Bottom plate of the cover over a kiosk's mains wiring. x from the cabinet's middle, z from its underside, depth outward from the back panel.
- It closes a stepped channel of 1 mm steel at z = 90. Inside, the channel runs from x = 105 to 192 at a depth of 42.2, and on to x = 287 at 95.2, with bends of 1 mm inner radius.
- It helps to hold the cover, about 0.8 kg, on two M4 studs of the back panel at x = 140 and 226, z = 78.
- Two 24 V wires leave at x = 250, 53.2 out, by a grommet for a 12 mm hole.
- Two data leads leave at x = 211, 61.2 out, by a grommet for a 25 mm hole, which passes their plugs.
- A partition in the cover walls these leads off from the mains, as the grommet's bore would let a finger in. It stands 0.5 above the plate, from x = 192 to 231 and from 45.2 out to the cover's front.
- Both grommets suit 1.5 mm sheet.
- Cooling air rises in front of the supply, between 32 and 42 out, from x = 107 to 190.
- 500 a year, dry rooms.

The grommets settle the sheet at 1.5 mm, which also makes a firm foot for the cover. The plate is laser cut from DC01 to the channel's inner outline less 0.1, so that it drops in and is welded. Its three outward corners at the bends are cut off by 1.2, as square ones would ride on the channel's bends; the inward one at the step is filled by as much, and still clears the bend there.

Two feet, 24 wide, are folded down from the rear edge and lie flat on the back panel. Each reaches 21 below the plate and has a 4.5 hole at z = 78. With the feet outside the cover, the nuts are reached from the front without opening anything. Between them the rear edge stops 3.5 short of the panel, which gives the folds their room.

Eight slots, 16 x 2.5 in two rows, lie under the air space before the supply and feed it from below. The two round holes, 12 and 25, stand where the leads come down.

The model, in build123d:

```python
"""Power cover floor. x and z are the brief's; y runs from the cabinet's front toward the wall, so that a depth out from the back panel is BACK - y."""

from build123d import *

DEPTH = 190
CASE = 1.8  # casing sheet
WELD_GAP = 0.1  # of a butt seam
BACK = DEPTH - CASE  # inner face of the back panel
CLEAR_M4 = 4.5
RELIEF = 2  # beside a flange that ends inside its blank
COVER_X, COVER_Y, COVER_Z, COVER_T, END_T = (104, 191, 288), (145, 92), (90, 192), 1, 1.5
FLOOR_FEET = (140, 226)
COVER_FOOT = (24, 21)
COVER_STUD_OUT = 12
SUPPLY_HOLE, SERVICE_HOLE = ((250, 135), 12, 8), ((211, 127), 25, 19)  # place, hole and grommet's bore; 19 passes LAN and USB plugs
COVER_SLOT = (16, 2.5)
COVER_SLOT_PITCH = (19, 5)
COVER_SLOTS = (4, 2)
SUPPLY = (129, 97, 30)
CHASSIS_T = 2


def mid(pair):
    return (pair[0] + pair[1]) / 2


def across(y):
    """The upright plane parallel to the wall at y; its normal points into the room."""
    return Plane.XZ.offset(-y)


def bent(corners, t, radii=None):
    """Section of folded sheet: one face runs through the corners, the metal lies to its left; radii are inside ones, one thickness if left out."""
    face = [Vector(corner) for corner in corners]
    ways = [(b - a).normalized() for a, b in zip(face, face[1:])]
    lefts = [Vector(-way.Y, way.X) for way in ways]
    other = [p + (a + b) * (t / (1 + a.dot(b))) for p, a, b in zip(face, lefts[:1] + lefts, lefts + lefts[-1:])]
    bends = list(zip(radii or [t] * len(ways), (a.cross(b).Z > 0 for a, b in zip(ways, ways[1:]))))
    with BuildSketch() as section:
        with BuildLine():
            FilletPolyline(*face, radius=[r + t * left for r, left in bends])
            FilletPolyline(*other, radius=[r + t * (not left) for r, left in bends])
            Line(face[0], other[0])
            Line(face[-1], other[-1])
        make_face()
    return section.sketch


def cover_corners(inset):
    (left, step, right), (shallow, deep) = COVER_X, COVER_Y
    return [(left + inset, BACK), (left + inset, shallow + inset), (step + inset, shallow + inset), (step + inset, deep + inset), (right - inset, deep + inset), (right - inset, BACK)]


z = COVER_Z[0]
way = -1
feet = FLOOR_FEET
holes = [SUPPLY_HOLE[:2], SERVICE_HOLE[:2]]

t, root = END_T, BACK - 2 * END_T - RELIEF / 4
inner, foot = z - way * t, COVER_FOOT[1]
corners = [(root, inner), (BACK, inner), (BACK, z + way * foot)]
with BuildPart() as end:
    with BuildSketch(Plane.XY.offset(inner)) as shape:
        Polygon(*[(x, min(y, root)) for x, y in cover_corners(COVER_T + WELD_GAP)], align=None)
        chamfer(shape.vertices().filter_by(lambda v: v.Y < root - 1), 1.2)
        with Locations((mid(COVER_X[:2]), mid((COVER_Y[0] + 3, BACK - CHASSIS_T - SUPPLY[2] + 1)))):
            with GridLocations(*COVER_SLOT_PITCH, *COVER_SLOTS):
                SlotOverall(*COVER_SLOT, mode=Mode.SUBTRACT)
        for at, d in holes:
            with Locations(at):
                Circle(d / 2, mode=Mode.SUBTRACT)
    extrude(amount=way * t)
    for x in feet:
        with BuildSketch(Plane.YZ.offset(x)):
            add(bent(corners[::way], t))
        extrude(amount=COVER_FOOT[0] / 2, both=True)
    with BuildSketch(across(BACK)):
        with Locations(*[(x, z + way * COVER_STUD_OUT) for x in feet]):
            Circle(CLEAR_M4 / 2)
    extrude(amount=t, mode=Mode.SUBTRACT)

result = end.part
```
